- Job: locks the height of a boat seat column by joining its inner post to its outer tube. A hand lever pulls it out.
- Distances run outward from the column's axis, along the pin.
- Post: 10.2 mm holes (the top one 11 mm) through metal from 24.5 to 30 mm.
- Outer tube: 10.2 mm hole, from 30.8 to 36.5 mm. The pin must still be in it when drawn out 9.6 mm.
- Plastic housing: 10.4 mm guide hole, from about 64 to 68 mm.
- Spring: pushes inward with 28 to 64 N on a loose washer (10.5 mm hole), whose inner face sits at 38 mm. The pin enters from outside, through the washer.
- Lever: turns on a 4 mm cross dowel at 73 mm, which must be tight in the pin. Closed, the lever rests on top of the pin from 77.8 mm outward; its blade closes the space at 82 mm.
- Load: 1,200 N downward from the post, factor 1.5.
- Salt spray; 12,000 a year.

The pin carries the sitter across the small gap between two tubes, so shear comes first. At 10 mm diameter it sees 1,200 / 78.5 = 15 MPa, which leaves ample margin in 316 stainless. It is turned from bright bar and passivated against salt.

It is 55.5 mm long. The tip ends flush with the inside of the post's metal at 24.5 mm, and a 0.8 mm chamfer helps it find the next hole. Drawn out 9.6 mm, it still reaches 2.4 mm into the outer tube.

The washer needs a shoulder, but a fixed one couldn't pass through it from outside. A groove 8 mm in diameter and 1.1 mm wide therefore takes a clip after the pin is in.

The cross hole is reamed to 3.98 mm, so the 4 mm dowel stays tight. The tail runs 7 mm past it, which gives the closed lever something to rest on and stays 2 mm short of its blade.

CAD program (OpenSCAD, mm):

```openscad
// Lock pin, along Z. Its tip is at z = 0, which lies 24.5 mm from the column's axis; +Z points outward.

$fn = 96;

PAD_X = 24.5;  // from the column's axis to the inside of the post's metal
LOCK_D = 10;
LOCK_TIP = PAD_X;
LOCK_TAIL = 7;
LOCK_CHAMFER = 0.8;
CLIP_X = 37;
CLIP_D = 8;
CLIP_T = 1;
PIVOT_X = 73;
PIVOT_HOLE = 3.98;

r = LOCK_D / 2;
length = PIVOT_X + LOCK_TAIL - LOCK_TIP;
groove = CLIP_X - LOCK_TIP;

module pin() {
    rotate_extrude()
        polygon([
            [0, 0],
            [r - LOCK_CHAMFER, 0],
            [r, LOCK_CHAMFER],
            [r, groove - 0.1],
            [CLIP_D / 2, groove - 0.1],
            [CLIP_D / 2, groove + CLIP_T],
            [r, groove + CLIP_T],
            [r, length - 0.6],
            [r - 0.6, length],
            [0, length],
        ]);
}

module pivot_hole() {
    translate([0, 0, length - LOCK_TAIL])
        rotate([90, 0, 0])
            cylinder(d = PIVOT_HOLE, h = LOCK_D + 1, center = true);
}

difference() {
    pin();
    pivot_hole();
}
```
